- Hollow shaft of a direct-drive stepper motor; vacuum or cables pass through an 8 mm bore. Datum: the motor's mounting face, z to the rear.
- Customer's clamp: Ø12, from z = −25. Hose union: Ø12, to z = 78.
- Two ball bearings with Ø15 bores, pressed on, at z 4.5 to 11.5 and 54 to 61. They need stops toward the middle.
- Two rotor sets, bore Ø18, pressed on from either end, at z 13.75 to 31.75 and 33.75 to 51.75. Each sheet has a tab 2.96 mm wide that reaches in to 8.0 mm from the axis and sets its angle.
- The sets hold axial magnets, whose flux must not pass through the shaft.
- A ring of Ø14 bore surrounds it from z = −1 to 1.3, and a Ø13 hole from z = 62.5 to 65.
- 75 N sideways at z = −20, 15 N axial, 1.45 N m.
- 20,000 a year.

The magnets rule out ordinary steel, so the shaft is 303 stainless, which is non-magnetic and turns well. It is drilled from both ends, reamed, and ground between centres in one holding, so ends, journals and rotor seat share an axis.

Diameters step up from each end: Ø12, a Ø15.005 journal, a Ø18.09 knurled seat and a Ø20 collar, 2 mm wide, that stops both rotor sets. Bearings and cores slide over the smaller steps and are pressed only on their own diameters. The bearings stop at shoulders 42.5 mm apart. Ahead of each knurl, 1.2 mm at Ø17.9 lets a core find the keyway before the press begins.

The keyway is 3 mm wide, with its floor 7.8 mm from the axis. That is 0.3 mm above the journals, so it runs out at the shoulders without cutting them.

The weakest section is the grinding undercut at z = 3.7, Ø11.6 over Ø8. There 75 N × 23.7 mm gives 15 MPa.

CAD program (build123d, mm):

```python
"""Shaft."""

from build123d import *

BODY_LENGTH = 65
LEAD_IN = 0.3
STACK = 43.5
FRONT_CAP = 11
STACK_MIDDLE_AT = FRONT_CAP + STACK / 2
BEARING_BORE = 15
BEARING_WIDTH = 7
SHOULDER_SPAN = 42.5
SHOULDERS_AT = (STACK_MIDDLE_AT - SHOULDER_SPAN / 2, STACK_MIDDLE_AT + SHOULDER_SPAN / 2)
BEARINGS_AT = (SHOULDERS_AT[0] - BEARING_WIDTH, SHOULDERS_AT[1])
COLLAR_D, COLLAR_WIDTH = 20, 2
COLLAR_AT = (STACK_MIDDLE_AT - COLLAR_WIDTH / 2, STACK_MIDDLE_AT + COLLAR_WIDTH / 2)
SHIM_AT = BEARINGS_AT[1] + BEARING_WIDTH
SHAFT_D = 12
SHAFT_BORE = 8
SHAFT_FRONT = 25
SHAFT_REAR = 13
SHAFT_CHAMFER = 0.4
BORE_CHAMFER = 0.2
JOURNAL_D = BEARING_BORE + 0.005  # k5: of the C3 clearance of 18 um on average, 12 are left cold and 8 hot
JOURNAL_PAST = 0.8  # beyond each bearing
JOURNALS_AT = (BEARINGS_AT[0] - JOURNAL_PAST, SHIM_AT + JOURNAL_PAST)
CORE_BORE = 18
KNURL_D = CORE_BORE + 0.09  # over the ground crests of a straight knurl, which is drawn plain
CORE_LEAD_D, CORE_LEAD_LENGTH = 17.9, 1.2  # a core finds the keyway here before the knurl bites
UNDERCUT_WIDTH, UNDERCUT_DEPTH = 0.8, 0.2  # run-out for the grinding wheel
KEYWAY_WIDTH, KEYWAY_FLOOR = 3, 7.8  # the floor is measured from the axis


def half_section(points):
    """A closed profile of (radius, z), ready to revolve."""
    with BuildSketch(Plane.XZ) as section:
        Polygon(*points, align=None)
    return section.sketch


def shaft_profile():
    """(radius, station) of the shaft's outside: from each end over journal, lead and knurled seat to the collar."""
    end, journal, lead, knurl = SHAFT_D / 2, JOURNAL_D / 2, CORE_LEAD_D / 2, KNURL_D / 2

    def undercut(radius, shoulder, way):
        return [(radius, shoulder - way * UNDERCUT_WIDTH), (radius - UNDERCUT_DEPTH, shoulder - way * UNDERCUT_WIDTH), (radius - UNDERCUT_DEPTH, shoulder)]

    def half(tip, step, shoulder, collar, way):
        return [
            (end - SHAFT_CHAMFER, tip), (end, tip + way * SHAFT_CHAMFER), *undercut(end, step, way),
            (journal - LEAD_IN, step), (journal, step + way * LEAD_IN), *undercut(journal, shoulder, way),
            (lead - LEAD_IN, shoulder), (lead, shoulder + way * LEAD_IN), (lead, shoulder + way * CORE_LEAD_LENGTH),
            (knurl, shoulder + way * (CORE_LEAD_LENGTH + LEAD_IN)), (knurl, collar), (COLLAR_D / 2, collar)]

    front = half(-SHAFT_FRONT, JOURNALS_AT[0], SHOULDERS_AT[0], COLLAR_AT[0], 1)
    rear = half(BODY_LENGTH + SHAFT_REAR, JOURNALS_AT[1], SHOULDERS_AT[1], COLLAR_AT[1], -1)
    return front + rear[::-1]


bore, front, rear = SHAFT_BORE / 2, -SHAFT_FRONT, BODY_LENGTH + SHAFT_REAR
inside = [(bore + BORE_CHAMFER, rear), (bore, rear - BORE_CHAMFER), (bore, front + BORE_CHAMFER), (bore + BORE_CHAMFER, front)]
with BuildPart() as shaft:
    revolve(half_section(shaft_profile() + inside), Axis.Z)
    # Keyway, open at both shoulders
    with BuildSketch(Plane.XY.offset(SHOULDERS_AT[0])):
        with Locations((0, KEYWAY_FLOOR)):
            Rectangle(KEYWAY_WIDTH, COLLAR_D / 2, align=(Align.CENTER, Align.MIN))
    extrude(amount=SHOULDER_SPAN, mode=Mode.SUBTRACT)

result = shaft.part
```
